- Joins an upturned tip to the end of a drone's landing skid, so that the skid slides over rough ground.
- The skid is a level tube of 15.875 mm. Datum: on its axis, 6 mm beyond its end.
- The tip is a tube of 9.525 mm that rises at 30° from the datum. It starts 4 mm along its own axis and ends at 84 mm.
- A clamp on the skid stops 15 mm short of the tube's end.
- The floor is 10.5 mm below the skid's axis. The elbow may stand on it.
- Worst load: 34 N upward at the end of the tip, a quarter of the aircraft's weight.
- Sun, rain and grit. 800 a year.

34 N act 73 mm ahead of the datum, which makes 2.5 N m at the bend. The sleeve for the tip is 17 mm across with a 9.7 mm bore, or 431 mm³, so it sees about 6 MPa. A plastic can bear that.

Two sockets at 30° to each other, with a ball-shaped bend between them, would need slanting cores in a mould. Printing makes them without a tool, and ASA stands sun. It is printed solid and lying down, so the layers run along the skid and the bending mostly follows them.

The socket for the skid is 14 mm deep, which leaves 1 mm to the clamp. Its bore is 16.1 mm; the tip's is 9.7 mm and 20 mm deep. Both leave about 0.1 mm all round for adhesive. The skid's sleeve is 21 mm across and so rests on the floor, and a cone leads from it to the bend.

The model, in OpenSCAD:

```openscad
// Skid elbow.

$fn = 96;

SLEEVE_D = 21;
SLEEVE_BORE = 16.1;
SKID_L = 296;
TIP_D = 9.525;
TIP_RISE = 30;
TIP_SEAT = 4;
ELBOW_Y = 154;
ELBOW_LAP = 14;
TIP_SLEEVE_D = 17;
TIP_SLEEVE_L = 24;

seat = SKID_L / 2 - ELBOW_Y;
r = TIP_SLEEVE_D / 2;
eps = 0.01;

// A cylinder that lies along a direction from the origin, at a rise from the x axis.
module rod(d, start, end, rise = 0) {
    rotate([0, 90 - rise, 0])
        translate([0, 0, start])
            cylinder(d = d, h = end - start);
}

// The sleeve, tapered into a ball at the bend.
module body() {
    rotate([0, 90, 0])
        rotate_extrude()
            polygon(concat(
                [[0, seat - ELBOW_LAP], [SLEEVE_D / 2, seat - ELBOW_LAP], [SLEEVE_D / 2, seat + 1]],
                [for (i = [0:24]) (r + 0.3) * [cos(i * 90 / 24), sin(i * 90 / 24)]]
            ));
}

difference() {
    union() {
        body();
        rod(TIP_SLEEVE_D, 0, TIP_SLEEVE_L, TIP_RISE);
    }
    rod(SLEEVE_BORE, seat - ELBOW_LAP - eps, seat);
    rod(TIP_D, seat - eps, -0.5);
    rod(TIP_D + 0.2, TIP_SEAT, TIP_SLEEVE_L + eps, TIP_RISE);
}
```
